Please design the wall that closes the rear end of a washing robot's battery tub. The tub is a U of 2 mm aluminium sheet, 330 mm wide inside, with 2 mm inner bend radii and sides 159 mm high above the floor. A lid's foam gasket presses on the rim all round.

Measured from the middle of the floor's upper face, the wall carries:
- an M12 cable gland 146 mm to the left, 105 mm up;
- an M12 breather 146 mm to the right, 105 mm up;
- the lid's latch, whose base has two 2.6 mm holes, 11 mm to either side and 139 mm up;
- two cover lugs outside, centred 116 mm to either side, with feet from 94 to 116 mm up.

Loads are small: the latch's pull, which a finger releases, and the cover's weight. Spray hits it all day, and the tub must reach IP65. We need 300 a year.

The wall has to close the U without a leak and give the gasket a level rim. I make it a flat blank, laser-cut from 2 mm 5052-H32. That is the tub's own thickness, so both edges of the weld heat alike, and the alloy welds well and resists the wet. Paint follows the welding, so it covers the seams.

The blank is 330 mm wide and 159 mm high, which brings its top edge level with the tub's sides. Its two lower corners have a 2 mm radius to follow the tub's bends; square corners would foul them.

Gland and breather get 12.2 mm holes, just free of their M12 threads, so their own gaskets seal on flat sheet. Two 2.6 mm holes take the latch's 2.5 mm rivets, which are set wet in sealant, as these holes open into the tub below the gasket. The cover lugs need no holes: their feet are welded to the outer face, which leaves fewer places to seal.

The model, in build123d:

```python
"""Rear wall. x runs to the left and y up, from 26 mm below the middle of the floor's upper face; z = 0 is the outer face."""

from functools import cache
from build123d import *

UNDER = (Align.CENTER, Align.CENTER, Align.MAX)
SHEET = 2
BEND = 2
RIVET_HOLE = 2.6
TUB_HALF = 167
TUB_FLOOR = 24
TUB_RIM = 185
TUB_INSIDE = TUB_HALF - SHEET
BUTTON_GLAND = (146, 131)
REAR_BREATHER = (-146, 131)
LATCH_RIVETS = (-11, 11)
LATCH_RIVET_Z = 165


def outline(points, plane=Plane.XY):
    """A closed sketch through (u, v) corners; a third number rounds that corner."""
    with BuildSketch(plane) as sketch:
        Polygon(*[p[:2] for p in points], align=None)
        for p in points:
            if len(p) > 2:
                fillet(sketch.vertices().sort_by_distance((p[0], p[1], 0))[0], p[2])
    return sketch.sketch


def holes(d, depth, *places):
    """Holes that go down from the places."""
    with Locations(*places):
        Cylinder(d / 2, depth, align=UNDER, mode=Mode.SUBTRACT)


def bulkhead(top):
    """The inside of the tub's section, as (x, y)."""
    floor = TUB_FLOOR + SHEET
    return outline([(-TUB_INSIDE, top), (-TUB_INSIDE, floor, BEND), (TUB_INSIDE, floor, BEND), (TUB_INSIDE, top)])


@cache
def make_rear_wall():
    with BuildPart() as wall:
        extrude(bulkhead(TUB_RIM), SHEET)
        holes(12.2, SHEET, (*BUTTON_GLAND, SHEET), (*REAR_BREATHER, SHEET))
        holes(RIVET_HOLE, SHEET, *[(y, LATCH_RIVET_Z, SHEET) for y in LATCH_RIVETS])
    return wall.part


result = make_rear_wall()
```
